Status light for the face of a mobile robot: this is the window that people see, one per robot, 300 a year. It should glow evenly in pale blue and be easy to wipe.

It fills an upright slot in a 3 mm thick black panel. The slot is 255 mm long and 15 mm wide with full-round ends. Directly behind the panel, flat against its back, lies a light well 250 × 28 mm outside, with a round-ended channel 242 × 9 mm. The LEDs sit 12 mm down that channel. The lens rests on the well's front face, which is its only support, and goes in from the front.

There is no load beyond a hand or a cleaning cloth. Expect splashes and mild disinfectant.

A flat strip with round ends needs no mould, so it is cut by laser from 5 mm pale blue opal acrylic sheet. Opal sheet scatters the light, where a clear tint would show the LEDs as dots. The laser also leaves a smooth edge, which matters because part of the edge shows. It leaves stress in that edge too, which glue and disinfectant would turn into fine cracks, so the cut lens is annealed at 80 °C for 2 hours and cooled slowly before it is glued.

The lens measures 254 × 14 mm. That leaves 0.5 mm all round in the slot, enough to drop it in after the panel and light well are joined.

At 14 mm wide over a 9 mm channel it rests on 2.5 mm along each side, which takes the glue and keeps light from leaking past. At the ends it rests on 4 mm.

The thickness comes from the panel: 5 mm through a 3 mm wall leaves the lens 2 mm proud. The light can then be seen from the side, and a cloth passes over its face without leaving dirt in a recess.

The gap round the lens can't stay open: it would be a groove 0.5 mm wide and 3 mm deep that holds dirt, and at each end the slot runs 2.5 mm past the light well, so splashes would get in behind the panel. Once the lens is glued, the gap is filled all round, flush with the panel, with black neutral-cure silicone. It is the alkoxy type, which attacks neither the acrylic nor a plastic panel, and a paste that doesn't sag, because at the ends it bridges the 0.5 mm with nothing behind it.

The model, in FreeCAD:

```python
"""Bar lens."""

import FreeCAD as App
import Part
from FreeCAD import Vector

BAR_L = 254  # 0.5 clear of the panel's slot all round; silicone fills the gap
BAR_W = 14


def slot(length, width):
    r = width / 2
    x = length / 2 - r
    return Part.Face(Part.Wire([
        Part.LineSegment(Vector(-x, -r, 0), Vector(x, -r, 0)).toShape(),
        Part.Arc(Vector(x, -r, 0), Vector(x + r, 0, 0), Vector(x, r, 0)).toShape(),
        Part.LineSegment(Vector(x, r, 0), Vector(-x, r, 0)).toShape(),
        Part.Arc(Vector(-x, r, 0), Vector(-x - r, 0, 0), Vector(-x, -r, 0)).toShape(),
    ]))


LENS_T = 5
length = BAR_L
width = BAR_W

result = slot(length, width).extrude(Vector(0, 0, LENS_T))
Part.show(result)
```
